This floor parts an electrical cabinet from the wheels below. Datum: vehicle centre, x across, y lengthwise, z = 0 on the girder tops.

It rests on girders 20 wide at x = ±390 and ±680, with M6 threads at y = 850, and on a ledge at y = 1300 to 1308. Inside the cabinet, walls stand at x = ±798 and y = 1308, with 48 corner radii; the back wall is at y = 772. Posts fill y = 772 to 797 beyond x = ±670.

Standing up through it: wheel pads, |x| = 380 to 690, y = 910 to 1290, with weld beads on the girders at their ends; and a drive plate, |x| up to 380, y = 970 to 1230.

Leads in 14 mm grommets pass at (275,850) (245,850) (310,825) (215,860) (345,845) (−275,840) (−305,840) (−245,870) (−335,825) (−220,855) (−190,855) (−160,855) (−200,1265).

It carries only wiring and a dropped tool. Twenty a year.

Nearly everything that matters is in the outline, so this is a flat piece of 3 mm S235, cut by laser, with one steel angle welded on top, and then powder-coated. It drops in from above over the pads and the drive plate.

The outline keeps 1 mm from the side and end walls and 0.5 mm from the back wall, with 47 mm corner radii, and steps back to y = 798 behind the posts. The openings for the wheel pads and the drive plate also have 1 mm all round. Over each girder the pad openings are lengthened by 9 mm at both ends, in slots 22 mm wide, because the sheet would otherwise ride on the weld beads.

That leaves strips only 7 mm wide at the outer end. They lie on the ledge, but they are too weak to keep the piece between them level: it is 758 mm long and reaches 69 mm inward from the ledge. A strip of 7 x 3 yields at a twist of about 2180 N mm; two of them, less 410 N mm for the piece's own weight, would hold only 57 N at its inner edge, too little for a dropped tool. So an angle 20 x 20 x 3 of S235, 700 long, stands on the sheet along that edge, and its upper leg lies on the drive plate, whose top is at z = 20. The upright leg is at y = 1234 to 1237: there the angle's root, with its radius of 3.5, clears the drive plate's edge, and 3 mm remain to the cabinet's ribs, which reach in to y = 1240.

The upper leg reaches in to y = 1217. Even if it bears only at its tip, the span from there to the ledge is just 83 mm. A load in the middle, spread over a width of 50 mm, starts to yield the sheet at 850 N and folds it at 1270 N. A tool of 1 kg that falls 300 mm brings 2.9 J, so it can leave a dent of about 2 mm, but the piece stays up.

Seven welds 30 long, at x = 0, ±110, ±220 and ±335, hold the upright leg on its inner side, where a load on the sheet doesn't bend them open. With a throat of 2 mm, one of them bears even 1270 N at the sheet's edge with 117 N/mm². They are dressed flush with that edge, which has only 1 mm to the drive plate. The strips then carry nothing, but the sheet must be handled flat until it is in.

Four 6.6 mm holes take M6 screws into the girders, and thirteen 14 mm holes take the grommets. With 3 mm the grommets have a firm edge.

The model, in CadQuery:

```python
"""Rear floor. Here z counts from the ground: the girder tops lie at z = 287."""

import cadquery as cq

SHEET = 2
STOUT_SHEET = 3
PLATE = 20
CLEAR = {3: 3.4, 4: 4.5, 5: 5.5, 6: 6.6, 8: 9, 10: 11, 12: 13.5, 16: 17.5}
SMALL_WAY = 14
HALF_W, HALF_L, CORNER = 800, 1310, 50
DECK = 290
GRID_TOP = DECK - STOUT_SHEET
GIRDER_END = HALF_L - PLATE
INNER_GIRDER = 390
OUTER_GIRDER = 680
FLOOR_SCREW_Y = 850
BUMPER_LEAD_X = -200
WHEELBASE = 2200
PAD_HALF = GIRDER_END - WHEELBASE / 2
CRADLE_HALF = 130
ANGLE, ANGLE_T, ANGLE_ROOT, ANGLE_L, ANGLE_GAP = 20, 3, 3.5, 700, 4  # steel angle: leg, thickness, root radius, length, and the upright leg's gap to the drive plate
CAB_BACK = 772
POST_T = 25
FLOOR_WAYS = [
    (275, 850), (245, 850), (310, 825), (215, 860), (-275, 840), (-305, 840), (-245, 870), (-335, 825), (BUMPER_LEAD_X, 1265),
    (-220, 855), (-190, 855), (-160, 855), (345, 845),
]


def mirrored(half):
    """The points of a symmetric outline, from those of its +x half."""
    return [*half, *[(-x, y) for x, y in half[::-1] if x]]


def span(half):
    return -half, half


FLOOR_SCREWS = [(s * x, FLOOR_SCREW_Y) for s in (-1, 1) for x in (INNER_GIRDER, OUTER_GIRDER)]


def make_rear_floor():
    """Parts a cabinet from the running gear and the track; it lies on the girders and the ledge, round the wheel pads."""
    x, y, toe = HALF_W - SHEET - 1, HALF_L - SHEET - 1, OUTER_GIRDER - PLATE / 2 - 1
    points = mirrored([(toe, CAB_BACK + 0.5), (toe, CAB_BACK + POST_T + 1), (x, CAB_BACK + POST_T + 1), (x, y)])
    floor = (
        cq.Workplane("XY", origin=(0, 0, GRID_TOP))
        .polyline(points).close().extrude(STOUT_SHEET)
        .edges("|Z and >Y").fillet(CORNER - SHEET - 1)
        .pushPoints([(m, WHEELBASE / 2) for m in span((INNER_GIRDER + OUTER_GIRDER) / 2)])
        .rect(OUTER_GIRDER - INNER_GIRDER + PLATE + 2, 2 * PAD_HALF + 2).cutBlind(STOUT_SHEET)
        # round the welds at the pads' ends; those along their sides are dressed flush
        .pushPoints([(m, WHEELBASE / 2) for m, _ in FLOOR_SCREWS])
        .rect(PLATE + 2, 2 * PAD_HALF + 20).cutBlind(STOUT_SHEET)
        .pushPoints([(0, WHEELBASE / 2)])
        .rect(2 * INNER_GIRDER, 2 * CRADLE_HALF + 2).cutBlind(STOUT_SHEET)
        .pushPoints(FLOOR_SCREWS).circle(CLEAR[6] / 2).cutBlind(STOUT_SHEET)
        .pushPoints(FLOOR_WAYS).circle(SMALL_WAY / 2).cutBlind(STOUT_SHEET)
    )

    # The welded angle's upper leg lies on the drive plate and carries the sheet's edge beyond it
    face, top = WHEELBASE / 2 + CRADLE_HALF + ANGLE_GAP, DECK + ANGLE
    back, under = face + ANGLE_T, top - ANGLE_T
    section = [(face, DECK), (back, DECK), (back, top), (back - ANGLE, top), (back - ANGLE, under), (face, under)]
    angle = (
        cq.Workplane("YZ")
        .polyline(section).close().extrude(ANGLE_L / 2, both=True)
        .edges(cq.selectors.NearestToPointSelector((0, face, under))).fillet(ANGLE_ROOT)
    )
    return floor.union(angle)


result = make_rear_floor()
```
